A muffle furnace's heated chamber, packed in a sheet-metal casing, stands above a thin steel deck. Two cross-members hold it there, one near the front and one near the rear. At 3,600 furnaces a year we need 7,200.

The casing is 414 mm wide, and its flat floor must lie 29 mm above the deck so that cooling air can pass beneath. The floor is in two halves that meet on the centreline and need tying together.

The deck is 490 mm wide, 1.5 mm thick and supported by walls at its edges. It has 5 mm screw holes 190 mm to each side of the centreline, on the cross-member's own middle line. Air slots in the deck begin 21 mm from that line.

The packed casing weighs about 35 kg, so each member carries 35 × 9.81 / 2 = 172 N. The whole is lowered into the case through an opening 418 mm wide.

I use a channel laid on its side: an upright web 29 mm high sets the air gap, one leg lies under the casing's floor and the other on the deck. It is 1 mm galvanised DX51D, laser-cut, folded and left unpainted, ready for spot welding.

The length is 412 mm. It crosses the seam between the floor's halves and joins them, and it carries the weight out toward the deck's edges instead of leaving it on the thin middle.

Even if the deck gave no support between the screws, the load would be light. The bending moment is 172 × 380 / 8 = 8,170 N·mm, and the section modulus is about 600 mm³, which gives 14 MPa.

The legs are 18 mm wide, enough for spot welds and clear of the air slots. Each has a 3.2 mm hole near both ends for tapping screws. With holes in both legs, the piece fits either way up.

The model, in OpenSCAD:

```openscad
// Bearer. Holds the casing off the deck and takes its weight out toward the deck's edges.
// Drawn with its web flat on top, at z = 0; in the furnace the web stands upright.

$fn = 96;

DECK = 165;
THIN = 1;
PILOT = 3.2;
CHAMBER_W = 200;
CHAMBER_H = 120;
CHAMBER_Z = 373;
MUFFLE_WALL = 28;
MUFFLE_W = CHAMBER_W + 2 * MUFFLE_WALL;
MUFFLE_H = CHAMBER_H + 2 * MUFFLE_WALL;
BRICK_H = 65;
FLOOR_T = 25;
WALL_T = 70;
BLANKET = 8;  // soft 10 mm blanket as packed: it takes up the fired muffle's scatter and growth
TUNNEL_W = MUFFLE_W + 2 * BLANKET;
BED_Z = CHAMBER_Z - MUFFLE_H / 2 - BRICK_H;
CASING_W = TUNNEL_W + 2 * WALL_T;
BEARER_W = 18;
BEARER_H = BED_Z - FLOOR_T - THIN - DECK;
BEARER_SCREW = 190;

eps = 0.01;

// A rectangle from bottom to top, with its two top corners rounded.
module arch(width, bottom, top, r) {
    hull() {
        for (i = [-1, 1])
            translate([i * (width / 2 - r), top - r]) circle(r);
        translate([-width / 2, bottom]) square([width, top - r - bottom]);
    }
}

// A thin folded channel along x, by its outside sizes; the back lies on z = 0 and the legs point down.
// The inside radius is one thickness.
module channel(web, legs, length) {
    rotate([90, 0, 90])
        linear_extrude(length, center = true)
            difference() {
                arch(web, -legs, 0, 2 * THIN);
                arch(web - 2 * THIN, -legs - eps, -THIN, THIN);
            }
}

module bearer() {
    difference() {
        channel(BEARER_H, BEARER_W, CASING_W);
        for (i = [-1, 1])
            translate([i * BEARER_SCREW, 0, -BEARER_W / 2])
                rotate([90, 0, 0])
                    cylinder(d = PILOT, h = 2 * BEARER_H, center = true);
    }
}

bearer();
```
